- Needed: a piece between a hydraulic track motor and its frame that keeps water and sand from the motor's shaft and spline.
- Datum: the motor's mounting face, outward positive.
- Motor: SAE A pilot, 82.55 mm across and 6.35 mm long; two M12 bolts on a 106.4 mm circle. An O-ring of 82 × 2 mm seals round the pilot.
- Frame: a 10 mm plate from 10 to 20 mm, with an 83 mm bore. The M12 bolts clamp motor, carrier and frame together.
- A hub of 50 mm diameter starts at 16 mm and turns at 18.5 r/min. A bought twin-lip seal, 50 × 75 × 10 mm, runs on it; the space behind is packed with grease.
- Belt pull: up to 5 kN across the axis.
- Submerged in silt; 60 a year.

The seal must run true to the hub, and the hub follows the motor. So the carrier centres on the motor's pilot, with 0.05 mm of play, and not on the frame. Pilot bore and seal seat are both turned, from 304 bar.

The flange fills the 10 mm between motor and frame. At 132 mm across it leaves 6 mm of metal outside the bolt holes. Clamped there, it passes the belt's pull by friction.

A spigot of 82.55 mm goes through the frame's bore to 30 mm. That puts the seal at 20 to 30 mm, on the hub and open to the outside, where it can be pressed in and changed. The wall round it is 3.8 mm.

The pilot's recess is 6.6 mm deep, so the pilot cannot bottom before the faces meet. A 2.7 mm chamfer at its mouth holds the O-ring. Between recess and seal a 68 mm bore leaves 9 mm round the hub for grease.

CAD program (CadQuery, mm):

```python
"""Seal carrier. Centred on the track motor's spigot and sealed to it by an O-ring; its own spigot passes the frame. Motor shaft, oil seal and spline lie in its grease."""

import cadquery as cq

CLEAR = {3: 3.4, 4: 4.5, 5: 5.5, 6: 6.6, 8: 9, 10: 11, 12: 13.5}
HUB_SEAL = (50, 75, 10)
RING_CORNER = 2.7
SAE_A_SPIGOT, SAE_A_PILOT_L, SAE_A_HOLES, BORED_PLAY = 82.55, 6.35, 106.4, 0.05  # SAE J744 A, two bolts; play of a spigot in a bored seat
SEAL_FLANGE = (132, 10)
SEAL_CARRIER_L = 30

SEAL_CARRIER_FLOOR = SEAL_CARRIER_L - HUB_SEAL[2]

(rim, t), pilot, spigot, seal = SEAL_FLANGE, (SAE_A_SPIGOT + BORED_PLAY) / 2, SAE_A_SPIGOT / 2, HUB_SEAL[1] / 2

# The half section (radius, z) of the turned piece, with its chamfers
section = [
    (pilot, RING_CORNER), (pilot + RING_CORNER, 0),
    (rim / 2 - 1, 0), (rim / 2, 1),
    (rim / 2, t - 0.5), (rim / 2 - 0.5, t),
    (spigot, t),
    (spigot, SEAL_CARRIER_L - 1), (spigot - 1, SEAL_CARRIER_L),
    (seal + 0.8, SEAL_CARRIER_L), (seal, SEAL_CARRIER_L - 0.8),
    (seal, SEAL_CARRIER_FLOOR),
    (34, SEAL_CARRIER_FLOOR),
    (34, SAE_A_PILOT_L + 0.25),
    (pilot, SAE_A_PILOT_L + 0.25),
]

holes = (
    cq.Workplane("XY")
    .pushPoints([(SAE_A_HOLES / 2, 0), (-SAE_A_HOLES / 2, 0)])
    .circle(CLEAR[12] / 2)
    .extrude(t + 1)
)

result = (
    cq.Workplane("XZ")
    .polyline(section)
    .close()
    .revolve(360, (0, 0), (0, 1))
    .cut(holes)
)
```
